- Underside of a palm-sized indoor quadcopter of about 14 g; it falls 2 m onto hard floors. 500,000 a year.
- Datum: floor under the craft's centre, z up, rear at +y.
- Circuit board: underside z 9.7, 0.8 thick, X-shaped; waist 20, rings of 9.4 round the motors.
- Four motors, 6 dia. x 12, at radius 22.5 on the diagonals, lower ends at z 2.1. Two 0.4 mm leads leave each lower end and rise to the board.
- Pouch cell, 18 x 14 x 6.5, central under the board, with 1.75 mm for foam above it.
- Upper shell: tabs of radius 5.05 about each motor axis, 40° long on the outward diagonal, tops at z 11.3. It also takes 1.2 x 4 screws from below, at radius 14.7 on the diagonals.
- Slide switch under the board at y 8.3: 7.7 wide, 1.4 high, knob to the rear.
- A lamp under each ring, 4.2 outside the motor axis.

The shell must hold a cell and four motors, close on the upper shell and weigh little. It is moulded in ABS, a tough plastic, with a skin of mostly 0.95 mm; the falls are to be tested. The tray, 18.4 x 14.9 mm inside, hangs clear of the floor, and the craft stands on a small foot under each motor.

Each motor sits in a cage of four posts that meet in a cross 0.25 mm below it. The cup round the can is 7.4 mm wide, so the 0.4 mm leads pass in the 0.7 mm gap and out between the posts. Gabled post ends turn stray leads aside.

At each tip a loop rises past the board and catches 0.25 mm over the tab. Material behind its legs is cut away so that they can bend. The mould halves meet under the loops and between the posts, so no slides are needed. The screw heads are sunk, leaving 0.95 mm under the board. Notches clear the switch and lamps.

CAD program (build123d, mm):

```python
"""Lower shell."""

import math
from build123d import *

UP = (Align.CENTER, Align.CENTER, Align.MIN)
DOWN = (Align.CENTER, Align.CENTER, Align.MAX)
ARM = 22.5
ARM_ANGLES = (45, 135, 225, 315)
BOARD_Z, BOARD_T = 9.7, 0.8
DECK = BOARD_Z + BOARD_T
WAIST = 10
RING_R = 4.7
SKIN = 0.95
SCREW_AT = 14.7
SCREW_D = 1.2
SCREW_Z = BOARD_Z - SKIN
MOTOR_D = 6
MOTOR_Z = 2.1
SEAT_R = MOTOR_D / 2 + 0.05
MOTOR_PLAY, LEAD_IN = 0.25, 0.5  # under a motor, for its length and the board's thickness
BELLY_ROWS = [(0, WAIST, 20, 2.8), (1.3, 9.95, 20, 2.75), (2.6, 9.6, 22, 2.4), (3.3, 8.8, 14.5, 1.9), (4.7, 7, 9.4, 1.8)]
TAB_H = 0.8
CELL_X = 18
CELL_Y = 14
TRAY_X, TRAY_Y, TRAY_Z = CELL_X + 0.4 + 2 * SKIN, CELL_Y + 0.9 + 2 * SKIN, 0.5
CELL_Z = TRAY_Z + SKIN
VENT_D, VENT_R, VENT_W, VENT_SPAN = 5.4, 6.1, 1.8, 36
GATE_Y, GATE_D = -4.6, 1
CUP_Z, CUP_BORE = 7.6, 3.7
POST_W, POST_R, POST_TOP, CROSS_Z = 1.5, 4, 8.8, MOTOR_Z - MOTOR_PLAY - SKIN
LOOP_IN, LOOP_SPAN, LOOP_LEG, LOOP_BAR, LOOP_KNEE = 4.8, 102, 12, 1, 0.5
LOOP_OUT, LOOP_ROOT, LOOP_Z = LOOP_IN + SKIN, CUP_Z + SKIN, DECK + TAB_H + 0.2
SWITCH_H = 1.4
SWITCH_NOTCH = 8.6


def polar(radius, angle, z=0):
    return Vector(radius * math.cos(math.radians(angle)), radius * math.sin(math.radians(angle)), z)


def star(z, waist, reach, radius):
    """One level of an X-shaped shell: four hollow flanks and the four round ends of the arms, each as the poles of a cubic."""
    k, m = reach / math.sqrt(2), waist - radius
    flank = (2 * k * k - m * m) / (2 * (k - m))
    p = Vector(k, k, z) + Vector(-k, flank - k).normalized() * radius
    quarter = []
    for arc in (Edge.make_three_point_arc((p.Y, p.X, z), polar(reach + radius, 45, z), p), Edge.make_three_point_arc(p, (0, waist, z), (-p.X, p.Y, z))):
        handle = 4 / 3 * arc.radius * math.tan(arc.length / arc.radius / 4)
        quarter.append([arc @ 0, arc @ 0 + arc % 0 * handle, arc @ 1 - arc % 1 * handle, arc @ 1])
    return [[pole.rotate(Axis.Z, turn) for pole in poles] for turn in (0, 90, 180, 270) for poles in quarter]


def star_body(rows, inset, z, way):
    """The solid that the levels shape, from the height z upward (way 1) or downward (-1), lying inset under the skin."""
    levels = []
    for k, (height, waist, reach, radius) in enumerate(rows):
        across, down = inset * (1 - (k / 6) ** 2), inset * min(1, 0.45 * k)
        levels.append(star(z + way * (height - down), waist - across, reach, max(radius - across, 0.5)))
    sides = [Face.make_bezier_surface([level[k] for level in levels]) for k in range(8)]
    ends = [Face(Wire([Edge.make_bezier(*poles) for poles in level])) for level in (levels[0], levels[-1])]
    return Solid(Shell(sides + ends)).fix()


def arms():
    return PolarLocations(ARM, 4, ARM_ANGLES[0])


def sector(inner, outer, span):
    """A piece of a ring about the origin, centred on +x."""
    with BuildSketch() as sketch:
        with BuildLine():
            outside = CenterArc((0, 0), outer, -span / 2, span)
            inside = CenterArc((0, 0), inner, -span / 2, span)
            Line(inside @ 0, outside @ 0)
            Line(inside @ 1, outside @ 1)
        make_face()
    return sketch.sketch


def tray(inset=0):
    with BuildPart() as part:
        with BuildSketch(Plane.XY.offset(TRAY_Z + inset)):
            RectangleRounded(TRAY_X - 2 * inset, TRAY_Y - 2 * inset, 1.2 - inset)
        extrude(amount=BOARD_Z - TRAY_Z - inset, taper=-0.6)
        fillet(part.faces().sort_by(Axis.Z)[0].edges(), 0.7 - 0.6 * inset)
    return part.part


def cup():
    with BuildPart() as part:
        with BuildSketch(Plane.XZ):
            with BuildLine():
                Polyline((RING_R - 0.6, CUP_Z), (0, CUP_Z), (0, BOARD_Z), (RING_R, BOARD_Z), (RING_R - 0.03, CUP_Z + 0.7))
                RadiusArc((RING_R - 0.03, CUP_Z + 0.7), (RING_R - 0.6, CUP_Z), 0.75)
            make_face()
        revolve(axis=Axis.Z)
    return part.part


def motor_seat():
    """The room of a motor in its cage, with a lead-in on the posts."""
    with BuildPart() as part:
        with BuildSketch(Plane.XZ):
            floor, mouth = MOTOR_Z - MOTOR_PLAY, SEAT_R + 0.1
            Polygon((0, floor), (SEAT_R, floor), (mouth, POST_TOP - 2 * LEAD_IN), (mouth + LEAD_IN, POST_TOP), (mouth + LEAD_IN, BOARD_Z), (0, BOARD_Z), align=None)
        revolve(axis=Axis.Z)
    return part.part


def cage():
    """Four posts that meet in a cross under the motor, and the foot. The posts end in gables, which turn a stray lead aside into the windows."""
    with BuildPart() as bar:
        with BuildSketch(Plane.XY.offset(CROSS_Z)):
            RectangleRounded(2 * POST_R, POST_W, 0.4)
        extrude(amount=POST_TOP - CROSS_Z, taper=-1)
        fillet(bar.faces().sort_by(Axis.Z)[0].edges(), 0.3)
        with BuildSketch(Plane.YZ):
            Polygon((-1.2, 0), (1.2, 0), (1.2, POST_TOP - 0.9), (0.2, POST_TOP), (-0.2, POST_TOP), (-1.2, POST_TOP - 0.9), align=None)
        extrude(amount=RING_R, both=True, mode=Mode.INTERSECT)
    with BuildPart() as part:
        with PolarLocations(0, 2, 0, 180):
            add(bar.part)
        add(motor_seat(), mode=Mode.SUBTRACT)
        with BuildSketch(Plane.XZ):
            with BuildLine():
                Polyline((0.35, 0), (0, 0), (0, CROSS_Z), (0.74, CROSS_Z), (0.72, 0.4))
                RadiusArc((0.72, 0.4), (0.35, 0), 0.42)
            make_face()
        revolve(axis=Axis.Z)
    return part.part


def behind_legs(inner, outer, span, low, high):
    """Two pieces of a ring, in line with the legs of a loop."""
    with BuildPart() as part:
        with BuildSketch(Plane.XY.offset(low)):
            for side in (1, -1):
                add(sector(inner, outer, span), rotation=side * (LOOP_SPAN - LOOP_LEG) / 2)
        extrude(amount=high - low)
    return part.part


def loop():
    """The clip at the tip of an arm: a bar on two legs, which passes the board and catches 0.25 deep over the upper shell's tab. The legs bend out of the cup in a round knee."""
    with BuildPart() as part:
        with BuildSketch(Plane.XY.offset(BOARD_Z)):
            add(sector(LOOP_IN, LOOP_OUT, LOOP_SPAN))
        extrude(amount=LOOP_Z + LOOP_BAR - BOARD_Z, taper=0.5)
        fillet(part.faces().sort_by(Axis.Z)[-1].edges().filter_by(GeomType.LINE), 0.7)
        with BuildSketch(Plane.XZ.rotated((0, 0, -LOOP_SPAN / 2))):
            with BuildLine():
                root = CUP_BORE + 0.2
                inside = FilletPolyline((root, LOOP_ROOT), (LOOP_IN, LOOP_ROOT), (LOOP_IN, BOARD_Z), radius=LOOP_KNEE)
                outside = FilletPolyline((root, CUP_Z), (LOOP_OUT, CUP_Z), (LOOP_OUT, BOARD_Z), radius=LOOP_KNEE + LOOP_OUT - LOOP_IN)
                Line(inside @ 0, outside @ 0)
                Line(inside @ 1, outside @ 1)
            make_face()
        revolve(axis=Axis.Z, revolution_arc=LOOP_SPAN)
        extrude(sector(CUP_BORE, LOOP_OUT + 1, LOOP_SPAN - 2 * LOOP_LEG), amount=LOOP_Z, mode=Mode.SUBTRACT)
    return part.part


with BuildPart() as room:
    add(star_body(BELLY_ROWS, SKIN, BOARD_Z, -1))
    with PolarLocations(SCREW_AT, 4, ARM_ANGLES[0]):
        Box(4, 8, 2 * BOARD_Z + 2, mode=Mode.SUBTRACT)
    add(tray(SKIN))
with BuildPart() as part:
    add(star_body(BELLY_ROWS, 0, BOARD_Z, -1))
    add(tray())
    with arms():
        add(cup())
    add(room.part, mode=Mode.SUBTRACT)
    # The cups are wider than the cans, so that the motor leads pass between the posts
    with arms():
        Cylinder(CUP_BORE, BOARD_Z, align=UP, mode=Mode.SUBTRACT)
        add(cage())
        add(behind_legs(CUP_BORE - 0.2, LOOP_IN, LOOP_LEG + 8, LOOP_ROOT, BOARD_Z), mode=Mode.SUBTRACT)  # frees the legs to bend
        add(loop())
        with Locations((RING_R - 0.5, 0, BOARD_Z)):
            Box(2.4, 2.6, 0.9, align=DOWN, mode=Mode.SUBTRACT)  # window for the lamp
    with PolarLocations(SCREW_AT, 4, ARM_ANGLES[0]):
        Cylinder(SCREW_D / 2 + 0.08, BOARD_Z, align=UP, mode=Mode.SUBTRACT)
        with Locations((0, 0, SCREW_Z)):
            Cone(1.35, 1.25, 4, align=DOWN, mode=Mode.SUBTRACT)
    with BuildSketch():
        Circle(VENT_D / 2)
        for angle in ARM_ANGLES:
            SlotArc(Edge.make_circle(VENT_R, start_angle=angle - VENT_SPAN / 2, end_angle=angle + VENT_SPAN / 2), VENT_W)
    extrude(amount=CELL_Z + 0.5, mode=Mode.SUBTRACT)
    with Locations((0, GATE_Y, TRAY_Z)):
        Cone(GATE_D / 2 + 0.05, GATE_D / 2, TRAY_Z - 0.1, align=DOWN)  # the pip of the gate
    with Locations((0, WAIST - 0.5, BOARD_Z)):
        Box(SWITCH_NOTCH, 4, SWITCH_H + 0.25, align=DOWN, mode=Mode.SUBTRACT)

result = part.part
```
